An underwater digger lifts 30 kg of wet silt a load in a small welded bucket. This part is the bucket's floor and back.

Datum: the underside of the floor where it begins to curve; x toward the back, z up.

- Side plates: inner faces 352 mm apart; 4 mm S355, welded along both edges of the sheet, and 136 mm deep from mouth to back at z 200.
- Cutting lip: wear steel, 10 mm thick, top face at z 0, from x -218 to -106. It is welded beneath the floor.
- Stiffening tube across the top: 70 mm in diameter, centre (23, 235).
- Two hinge ears, hollowed to a 117 mm radius about (0, 117), are welded to the outside.
- A separate wear strip protects the back.
- Digging pull at the lip: up to 5 kN.
- Silt must slide out when the bucket is tipped.
- 20 a year.

Silt sticks in corners, so floor and back are one sheet with no fold: a flat 131 mm floor that runs smoothly into a rolled heel. The ears set its outside radius at 117 mm. The roll continues for 152°, until the edge meets the top tube, where one weld closes the back.

The floor reaches 25 mm over the lip, which gives a lap for welds on both sides.

I use 4 mm S235. The 5 kN pull is spread over 352 x 4 mm, under 4 MPa, but it also bends the bucket below the ears. At z 200 that is 5 kN x 200 mm = 1000 N m, which would put over 1000 MPa into the sheet alone. The side plates carry it: two of them, 4 mm thick and 136 mm deep, have a section modulus of 2 x 4 x 136² / 6 = 24 700 mm³, so they see about 41 MPa of their 355. The sheet depends on its welds to them; with those, stiffness and knocks decide the thickness, not strength. The hard steel is where the wear is, at the lip and the strip, and mild steel rolls and welds easily. The blank is a plain rectangle of 352 by about 436 mm, laser-cut and rolled.

The model, in OpenSCAD:

```openscad
// Bucket shell. The floor runs along +x to the origin and is rolled up from there.

$fn = 360;

BUCKET_HALF = 180;
BUCKET_T = 4;
HEEL = [1222, 256];
HEEL_R = 117;
FLOOR_SLOPE = 7;
FLOOR_L = 218;
LIP = [112, 10];
LIP_LAP = 25;
TOP_TUBE = [1230, 376];
TOP_TUBE_D = 70;

function slope(a, b) = atan2(b[1] - a[1], b[0] - a[0]);

SHELL_FLAT = FLOOR_L - LIP[0] + LIP_LAP;
REACH_TUBE = norm(TOP_TUBE - HEEL);  // the shell is rolled until its outer edge meets the top tube
SHELL_SWEEP = slope(HEEL, TOP_TUBE)
    - acos((pow(HEEL_R, 2) + pow(REACH_TUBE, 2) - pow(TOP_TUBE_D / 2 + 0.2, 2)) / (2 * HEEL_R * REACH_TUBE))
    - FLOOR_SLOPE + 90;
BUCKET_IN = BUCKET_HALF - BUCKET_T;

// point on the rolled heel, a degrees up from the floor
function heel_point(r, a) = [r * sin(a), HEEL_R - r * cos(a)];

module section() {
    steps = ceil($fn * SHELL_SWEEP / 360);
    polygon(concat(
        [[-SHELL_FLAT, 0]],
        [for (i = [0 : steps]) heel_point(HEEL_R, SHELL_SWEEP * i / steps)],
        [for (i = [steps : -1 : 0]) heel_point(HEEL_R - BUCKET_T, SHELL_SWEEP * i / steps)],
        [[-SHELL_FLAT, BUCKET_T]]
    ));
}

module shell() {
    rotate([90, 0, 0])
        linear_extrude(height = 2 * BUCKET_IN, center = true)
            section();
}

shell();
```
